Please design the seal under a cover at the lower end of a robot's hollow upper arm. The cover is 2 mm aluminium sheet on a flat machined face.

Datum: the centre of the arm's round opening, x toward the cable entry. The opening is 109 to 112 mm across. A second one, a slot for the cables, is 28 wide and runs from x = 90 to 138. The cover is a teardrop: a radius of 68 about the datum and one of 30 about x = 114, joined by straight lines. To the right of x, seen from outside, the arm's face ends up to 5 mm inside the cover's edge, between x = -12 and 73.

Four M4 screws press it down, two at radius 62, 125° to either side of x, and two at (112, ±23), which also hold the cable gland. Traces of grease inside, spatter dust and splashes outside, IP54. Fitters will reopen it. 2,000 a year.

Four screws have to seal a thin cover with up to 150 mm between them, so the seal must yield under little force, and it must stand grease. Solid nitrile is too stiff for that: a squeeze of a fifth takes at least 1 MPa, which is 10 kN on the gasket's 10,000 mm², and far more where the faces grip the rubber. The cover would bow between the screws first. So I take 1 mm closed-cell nitrile sponge of a soft grade, which gives as much at about 0.05 MPa, or 125 N a screw. I expect it to seat at 0.8 on average, lower at the screws and higher midway. Spread evenly, even 0.05 MPa on the 14 mm band would bow the 2 mm sheet by about 0.4 mm over the 150 mm, twice the squeeze, so midway the sponge is barely pressed. The first arm must be tested with dust and splashes to see whether that holds IP54. If it leaks, the cover must be 3 mm thick, which bows a third as much. The screws are tightened lightly and evenly, as an M4 can crush the sponge flat, and with thread locker, as so light a pull won't keep them from shaking loose.

The outline is the cover's own, so a fitter can line up the edges by eye. The round window is 108 across, a little under the cast opening, whose edge varies. That leaves a band 14 wide, with the 4.5 mm screw holes inside it and 3.75 mm of rubber outside them. Where the arm's face ends short of the cover's edge, the band still bears on 8 mm. The cable slot has its own window, and the 36 mm of rubber between the two holds the piece in shape while it is laid on.

Away from the screw holes, the narrowest place is 6 mm, at the tip beyond the slot. A flat piece like this is cut in one stroke of a steel-rule die.

The part in build123d (millimetres):

```python
"""Lower arm gasket."""

from collections import namedtuple
from math import acos, atan2, cos, pi, radians, sin
from build123d import *

FORE, AFT, LEFT, RIGHT, UP, DOWN = (Vector(v) for v in [(1, 0, 0), (-1, 0, 0), (0, 1, 0), (0, -1, 0), (0, 0, 1), (0, 0, -1)])
Bolts = namedtuple("Bolts", "m length grip up spots fine", defaults=[0])  # spots lie on the tapped face, and up points to the heads; fine: a fine pitch
Facet = namedtuple("Facet", "place lean radius opening spout")  # a sloping end of the upper arm; its x points to the conduit's spout


def at(point, way, turn=0):
    """The place of a piece whose own z points along way."""
    way = Vector(way).normalized()
    across = LEFT if abs(way.X) > 0.999 else FORE - way * way.X
    return Plane(point, across, way).location * Rot(Z=turn)


def ring(centre, way, pcd, count, start=0):
    return [(at(centre, way, start + 360 * k / count) * Pos(pcd / 2, 0)).position for k in range(count)]


def rounded(x0, x1, y0, y1, r):
    return [(x0 + r, y0 + r, r), (x1 - r, y0 + r, r), (x1 - r, y1 - r, r), (x0 + r, y1 - r, r)]


def centred(size, r, x=0, y=0):
    return rounded(x - size[0] / 2, x + size[0] / 2, y - size[1] / 2, y + size[1] / 2, r)


UPPER_ARM_L = 560
FOREARM_L = 640
CLEAR = {3: 3.4, 4: 4.5, 5: 5.5, 6: 6.6, 8: 9, 10: 11, 16: 18}
COVER_WALL = 3
GASKET_T, GASKET_SEATED, GASKET_W = 1, 0.8, 12
SPOUT_BORE = 22
SPOUT_SLOPE = 40
SPOUT_SCREWS = 46
SPOUT_FLANGE = 4
SQUARE = [(1, 1), (-1, 1), (-1, -1), (1, -1)]
BOX_BACK = -290
WINDOW_HALF = 72
WINDOW_Z = (14, 128)
SOCKET_PLATE_T, SOCKET_PLATE_OUTLINE, SOCKET_Z, SOCKET_PLATE_X = 4, centred((192, 140), 6), 73, BOX_BACK - GASKET_SEATED
SOCKET_PLATE_BOLTS = Bolts(5, 12, SOCKET_PLATE_T + GASKET_SEATED, AFT, [Vector(BOX_BACK, 86 * y, SOCKET_Z + 52 * z) for y, z in SQUARE])
SOCKET_PLATE_PLACE = at((SOCKET_PLATE_X, 0, SOCKET_Z), AFT)
BARREL_R = 100
ARM_FACE = -115
LOW_LEAN, HIGH_LEAN = 13.5, -15.5
LOW = Facet(Pos(0, -199, 0) * Rot(X=LOW_LEAN) * at((0, 0, 0), RIGHT, 110), LOW_LEAN, 68, 54, 112)
HIGH = Facet(Pos(0, -195, UPPER_ARM_L) * Rot(X=HIGH_LEAN) * at((0, 0, 0), RIGHT, 250), HIGH_LEAN, 54, 42, 100)
HATCH_AT, HATCH_OUTLINE, HATCH_HOLE, SHEET_T = (-64, 290), centred((80, 104), 8), (48, 72), 2
HATCH_PLACE = at((HATCH_AT[0], ARM_FACE, HATCH_AT[1]), LEFT)
HATCH_BOLTS = Bolts(4, 10, SHEET_T + GASKET_SEATED, LEFT, [Vector(HATCH_AT[0] + 32 * x, ARM_FACE, HATCH_AT[1] + 44 * z) for x, z in SQUARE])
ELBOW_LEFT = 85
SIDE_COVER = [(0, 0, 75), (86, 78, 14), (84, 112, 14), (0, 112, 14), (-34, 92, -20)]
SIDE_COVER_BOLTS = Bolts(4, 10, COVER_WALL + GASKET_SEATED, LEFT, [Vector(x, ELBOW_LEFT, z) for x, z in [(-68, 0), (0, -68), (91, 95), (12, 119)]])
REAR_COVER_Y, REAR_COVER_Z = (-72, 83), (76.5, 206)
FORK_HALF = 51
FORK_COVER_INSET = 1.2
FORK = [(FOREARM_L, 0, 56), (478, 20, 36), (478, -20, 36)]
FORK_COVER_BOLTS = [Bolts(4, 10, COVER_WALL + GASKET_SEATED, way, [Vector(x, 0, z) + way * FORK_HALF for x, z in [(593, 48), (593, -48), (688.5, 0), (480, 48), (480, -48)]]) for way in (LEFT, RIGHT)]


def moved(feature, place):
    """A bolt pattern or bore, carried by place into another frame."""
    turn = lambda v: (place * Pos(v)).position - place.position
    if isinstance(feature, Bolts):
        return feature._replace(up=turn(feature.up), spots=[(place * Pos(p)).position for p in feature.spots])
    return feature._replace(mouth=(place * Pos(feature.mouth)).position, way=turn(feature.way))


def outline(circles, inset=0):
    """The face inside a band laid anticlockwise round circles (x, y, r); a negative r is a hollow."""
    circles = [(Vector(x, y), r - inset) for x, y, r in circles]
    if len(circles) == 1:
        return Face(Wire.make_circle(circles[0][1], Plane(circles[0][0])))
    pairs = list(zip(circles, circles[1:] + circles[:1]))
    angles = [atan2((b - a).Y, (b - a).X) - acos(round((r - s) / (b - a).length, 12)) for (a, r), (b, s) in pairs]
    way, edges = lambda angle: Vector(cos(angle), sin(angle)), []
    for k, ((a, r), (b, s)) in enumerate(pairs):
        sweep = (angles[k] - angles[k - 1]) % (2 * pi) - 2 * pi * (r < 0)
        edges.append(Edge.make_three_point_arc(*(a + way(angles[k - 1] + sweep * t) * r for t in (0, 0.5, 1))))
        start, end = a + way(angles[k]) * r, b + way(angles[k]) * s
        if (end - start).length > 0.001:
            edges.append(Edge.make_line(start, end))
    return Face(Wire(edges))


def spout_bolts(place, grip=SPOUT_FLANGE):
    return moved(Bolts(4, 14, grip, UP, [Vector(0, s * SPOUT_SCREWS / 2) for s in (1, -1)]), place)


def spout_slot(slope=SPOUT_SLOPE):
    r = SPOUT_BORE / 2 + 3
    return [(r / sin(radians(slope)) - r, 0, r), (r - r / sin(radians(slope)) - 4, 0, r)]


def plate(circles, thickness, holes=(), windows=()):
    """A flat blank with holes (x, y, diameter) and windows."""
    with BuildPart() as blank:
        with BuildSketch():
            add(outline(circles))
            for window in windows:
                add(outline(window), mode=Mode.SUBTRACT)
            for x, y, d in holes:
                with Locations((x, y)):
                    Circle(d / 2, mode=Mode.SUBTRACT)
        extrude(amount=thickness)
    return blank.part


def facet_bolts(facet):
    return Bolts(4, 10, SHEET_T + GASKET_SEATED, UP, [ring((0, 0, 0), UP, facet.radius + facet.opening + 2, 1, a)[0] for a in (125, 235)])


def facet_spout(facet):
    return Pos(facet.spout, 0) * Rot(Z=180)


def holes_of(*patterns):
    return [(p.X, p.Y, CLEAR[bolts.m]) for bolts in patterns for p in bolts.spots]


def arm_cover_blank(facet):
    """Outline, holes and cable slot of a teardrop cover."""
    return [(0, 0, facet.radius), (facet.spout + 2, 0, 30)], holes_of(facet_bolts(facet), spout_bolts(facet_spout(facet))), [[(facet.spout - x, y, r) for x, y, r in spout_slot()]]


def inset(circles, by):
    return [(x, y, r - by) for x, y, r in circles]


def side_holes(bolts):
    return [(p.X, p.Z, CLEAR[bolts.m]) for p in bolts.spots]


GASKETS = {
    "Fork gasket": (inset(FORK, FORK_COVER_INSET), side_holes(FORK_COVER_BOLTS[0]), [inset(FORK, FORK_COVER_INSET + GASKET_W)]),
    "Socket plate gasket": (SOCKET_PLATE_OUTLINE, holes_of(moved(SOCKET_PLATE_BOLTS, SOCKET_PLATE_PLACE.inverse())), [rounded(-WINDOW_HALF, WINDOW_HALF, SOCKET_Z - WINDOW_Z[1], SOCKET_Z - WINDOW_Z[0], 10)]),
    "Cap gasket": ([(0, 0, BARREL_R - 1)], [], [[(0, 0, BARREL_R - 9)]]),
    **{name: (*arm_cover_blank(facet)[:2], [*arm_cover_blank(facet)[2], [(0, 0, facet.opening)]]) for name, facet in (("Lower arm gasket", LOW), ("Upper arm gasket", HIGH))},
    "Hatch gasket": (HATCH_OUTLINE, holes_of(moved(HATCH_BOLTS, HATCH_PLACE.inverse())), [centred(HATCH_HOLE, 12)]),
    "Side cover gasket": (SIDE_COVER, side_holes(SIDE_COVER_BOLTS), [inset(SIDE_COVER, GASKET_W)]),
    "Rear cover gasket": (rounded(*REAR_COVER_Y, *REAR_COVER_Z, 14), [], [inset(rounded(*REAR_COVER_Y, *REAR_COVER_Z, 14), 5)]),
}
name = "Lower arm gasket"

shape, holes, windows = GASKETS[name]

result = plate(shape, GASKET_T, holes, windows)
```
